Please draw the left side of a router's gantry. Datum: the cross screw's axis at this part's inner face; y rearward, z up.

The screw runs in a 22 x 7 mm bearing, pressed in from outside. Its motor stands outside on four M5 screws, on a 47.14 mm square. Two 16 mm rods with M8 end threads, at z ±35.5, enter the inner face by 3 mm. A beam has M5 threads at y -24, z 47 and -45. The gantry's base has M6 threads at y -50, -23 and 4, and 4 mm dowels at y -61 and 15, all at z -164.5.

A top rail lies at z 54, with an M5 screw at y 21. A chain tray meets the rear at y 30: M4 at z -31. A cable tie there takes M3 at z -97.

The cutter pushes 50 N any way; 25 N of a sideways push comes here. Make 3,000 yearly.

Everything on the gantry's left meets in this one plate, so the hole positions have to be true to each other. It is milled from a 98 x 12 mm extruded 6063 flat, 233 mm high.

The thickness follows from the bearing: a 7 mm seat leaves a 5 mm shoulder against thrust, round an 18 mm passage for the screw. The 3 mm rod seats leave 9 mm under the M8 screws, and the motor's M5 threads get the full 12 mm. Beam and base screws sink their heads in counterbores.

Sideways, 25 N acts 165 mm above the base's screws. That bends the plate 25 x 165³ / (3 x 69,000 x 14,100) = 0.04 mm. Fore and aft the 98 mm width makes it far stiffer.

Two reamed holes slide onto the base's dowels, so the upright comes square before its screws are tightened. The upper front edge slopes back 37 mm and still leaves 4 mm of metal beside the top beam screw's counterbore.

The model, in CadQuery:

```python
"""Left upright."""

import cadquery as cq

GANTRY_Y = 420
CROSS_W, CROSS_T, CROSS_Z = 90, 15, 57
CROSS_Y = GANTRY_Y + CROSS_W / 2
CROSS_SCREW_Y, CROSS_DOWEL_Y = (-27, 0, 27), (-38, 38)
DOWEL_D = 4
DOWEL_PROUD = 5
DOWEL_FIT = 0.02
UPRIGHT_T, UPRIGHT_W, UPRIGHT_SETBACK = 12, 98, 37
UPRIGHT_Z, KNEE_Z, UPRIGHT_TOP = 50, 162, 283
X_SCREW_Y, X_SCREW_Z, X_ROD_Z = 488, 229, 35.5
GANTRY_REAR = GANTRY_Y + UPRIGHT_W
BEAM_Y = 464
BEAM_Z = 230
BEAM_PORT = 46
TOP_RAIL_W = 18
PLATE_RIB = 2
TOP_Z = 290
BUSHING = (16, 28, 37)
ROD_SEAT = 3
ROD_PLAY = 0.02
BEARING = (8, 22, 7)
BEARING_SEAT = 21.99  # middle of 22 M7, for the press fit
MOTOR_HOLES = 47.14
LINK_H = 15
CHAIN_RISE = 66
END_PAD = 2
X_TRAY_SCREW_Z = 7
CHAIN_SPACER = (14, 20, 14)
X_TRAY_Z = TOP_Z - PLATE_RIB - CHAIN_SPACER[2] - END_PAD - LINK_H - CHAIN_RISE
MOUNT_SCREW = 8
UPRIGHT_TIE_Z = 140
PITCH = {3: 0.5, 4: 0.7, 5: 0.8, 6: 1, 8: 1.25}
CLEAR = {3: 3.4, 4: 4.5, 5: 5.5, 6: 6.6, 8: 9}
LEAD_IN = 0.4
SIDES = (-1, 1)


def tapped_hole(plane, spot, d, depth):
    """A blind tapped hole with its tap drill, into the face that the plane lies on."""
    mouth = cq.Workplane(plane, origin=spot)
    thread = mouth.circle(d / 2).extrude(-depth)
    core = mouth.circle((d - PITCH[d]) / 2).extrude(-(depth + 3 * PITCH[d]), combine=False)
    return thread.union(core)


def turned(*points):
    """A round cutter along X, from its half profile (x, radius)."""
    return cq.Workplane("XY").polyline(points).close().revolve(360, (0, 0), (1, 0))


HEAD_POCKET = {5: (9.5, 5.5), 6: (11, 6.5)}
UPRIGHT_FRONT, UPRIGHT_REAR = GANTRY_Y - X_SCREW_Y, GANTRY_REAR - X_SCREW_Y
UPRIGHT_LOW, UPRIGHT_KNEE, UPRIGHT_HIGH = (z - X_SCREW_Z for z in (UPRIGHT_Z, KNEE_Z, UPRIGHT_TOP))
UPRIGHT_CORNER = 4

front, rear, low, high = UPRIGHT_FRONT, UPRIGHT_REAR, UPRIGHT_LOW, UPRIGHT_HIGH
out = -UPRIGHT_T
cross_z = CROSS_Z + CROSS_T / 2 - X_SCREW_Z

# rounded bar with a groove down its front
piece = (
    cq.Workplane("XY", origin=(out / 2, (front + rear) / 2, low))
    .rect(UPRIGHT_T, UPRIGHT_W)
    .extrude(high - low)
    .edges("|Z")
    .fillet(1)
)
groove = cq.Workplane("XY", origin=(out / 2, front, low)).circle(0.8).extrude(high - low)
shape = (
    cq.Workplane("YZ")
    .polyline([(front, low), (rear, low), (rear, high), (front + UPRIGHT_SETBACK, high), (front, UPRIGHT_KNEE)])
    .close()
    .extrude(out)
    .edges("|X")
    .edges(cq.selectors.NearestToPointSelector((out / 2, front + UPRIGHT_SETBACK, high)))
    .fillet(UPRIGHT_CORNER)
)
piece = piece.cut(groove).intersect(shape)

# holes from the outer face, at (z, y)
beam = [(BEAM_Z - X_SCREW_Z + s * BEAM_PORT, BEAM_Y - X_SCREW_Y) for s in SIDES]
cross = [(cross_z, CROSS_Y - X_SCREW_Y + y) for y in CROSS_SCREW_Y]
piece = (
    piece.copyWorkplane(cq.Workplane("ZY", origin=(out, 0, 0)))
    # bearing seat
    .pushPoints([(0, 0)])
    .cskHole(BEARING_SEAT, BEARING_SEAT + 2 * LEAD_IN, 90, BEARING[2])
    # screw passage
    .pushPoints([(0, 0)])
    .hole(18)
    # beam screws
    .pushPoints(beam)
    .cboreHole(CLEAR[5], *HEAD_POCKET[5])
    # cross plate screws
    .pushPoints(cross)
    .cboreHole(CLEAR[6], *HEAD_POCKET[6])
    # motor screws
    .rarray(MOTOR_HOLES, MOTOR_HOLES, 2, 2)
    .hole(5)
)

# rod seats and rod screws
seat_r, screw_r = (BUSHING[0] + ROD_PLAY) / 2, CLEAR[8] / 2
rod_hole = turned(
    (0, 0),
    (0, seat_r + LEAD_IN),
    (-LEAD_IN, seat_r),
    (-ROD_SEAT, seat_r),
    (-ROD_SEAT, screw_r),
    (out, screw_r),
    (out, 0),
)
for s in SIDES:
    piece = piece.cut(rod_hole.translate((0, 0, s * X_ROD_Z)))

# dowels slide into the upright
dowel_r, dowel_depth = (DOWEL_D + DOWEL_FIT) / 2, DOWEL_PROUD + 1
sink_r = DOWEL_D / 2 + LEAD_IN
dowel_hole = turned(
    (0, 0),
    (0, sink_r),
    (dowel_r - sink_r, dowel_r),
    (-dowel_depth, dowel_r),
    (-dowel_depth - 0.6 * dowel_r, 0),  # the drill's point
)
for y in CROSS_DOWEL_Y:
    piece = piece.cut(dowel_hole.translate((0, CROSS_Y - X_SCREW_Y + y, cross_z)))

# top rail screw, tray screw and tie mount screw
piece = (
    piece.cut(tapped_hole("XY", (out / 2, rear - TOP_RAIL_W / 2, high), 5, 10))
    .cut(tapped_hole("ZX", (out / 2, rear, X_TRAY_Z + X_TRAY_SCREW_Z - X_SCREW_Z), 4, 11))
    .cut(tapped_hole("ZX", (out / 2, rear, UPRIGHT_TIE_Z - MOUNT_SCREW - X_SCREW_Z), 3, 4.5))
)

result = piece
```
